- Carries eight cables and hoses, 4 to 12 mm thick, up through the oil-filled swing drive of a robot, and keeps the oil off them. Heights are from the floor.
- It stands still in an iron base, in a bore of nominal 55 mm from 229 down to a ledge at 210. The opening below the ledge is 48 mm.
- A hollow shaft with a 58 mm bore turns round it up to 364.
- A rotary shaft seal of 55 x 72 x 8 sits at 389 to 397 and turns with the column, at up to 200°/s. On assembly it is lowered over the tube.
- The cables leave sideways through an opening that begins at 410.
- 100 a year.

The seal sets the outside at 55 mm and the opening below sets the bore at 48 mm, which leaves a 3.5 mm wall and no step to catch a cable. The hollow shaft clears it by 1.5 mm all round.

I turn it from C45 and grind the outside, since a seal lip needs a smooth, hard-wearing track. The rubbing speed is only 0.0275 × 3.5 = 0.1 m/s.

The foot is pressed into the base with 0.08 mm of interference over 19 mm and rests on the ledge, so it needs no screws in the oil room. The tube ends at 403, past the seal and below the cables' opening. Its last 5 mm taper to 51.3 mm, so the lip slides on without folding back. The taper starts at 398, just above the seal. Both ends of the bore are chamfered for the cables.

The part in FreeCAD (millimetres):

```python
"""A1 cable tube."""

import FreeCAD as App
import Part
from FreeCAD import Vector

BASE_DECK = 210
TUBE_D = 55
TUBE_BORE = 48
TUBE_TOP = 403
TUBE_TIP = 51.3
EDGE = 1
TAPER = 5

# half section (radius, level): chamfered ends, with a taper down to the tip outside
profile = [
    (TUBE_D / 2 - EDGE, BASE_DECK),
    (TUBE_D / 2, BASE_DECK + EDGE),
    (TUBE_D / 2, TUBE_TOP - TAPER),
    (TUBE_TIP / 2, TUBE_TOP),
    (TUBE_BORE / 2 + EDGE, TUBE_TOP),
    (TUBE_BORE / 2, TUBE_TOP - EDGE),
    (TUBE_BORE / 2, BASE_DECK + EDGE),
    (TUBE_BORE / 2 + EDGE, BASE_DECK),
]

points = [Vector(r, 0, z) for r, z in profile]
face = Part.Face(Part.makePolygon(points + points[:1]))

result = face.revolve(Vector(0, 0, 0), Vector(0, 0, 1), 360)
Part.show(result)
```
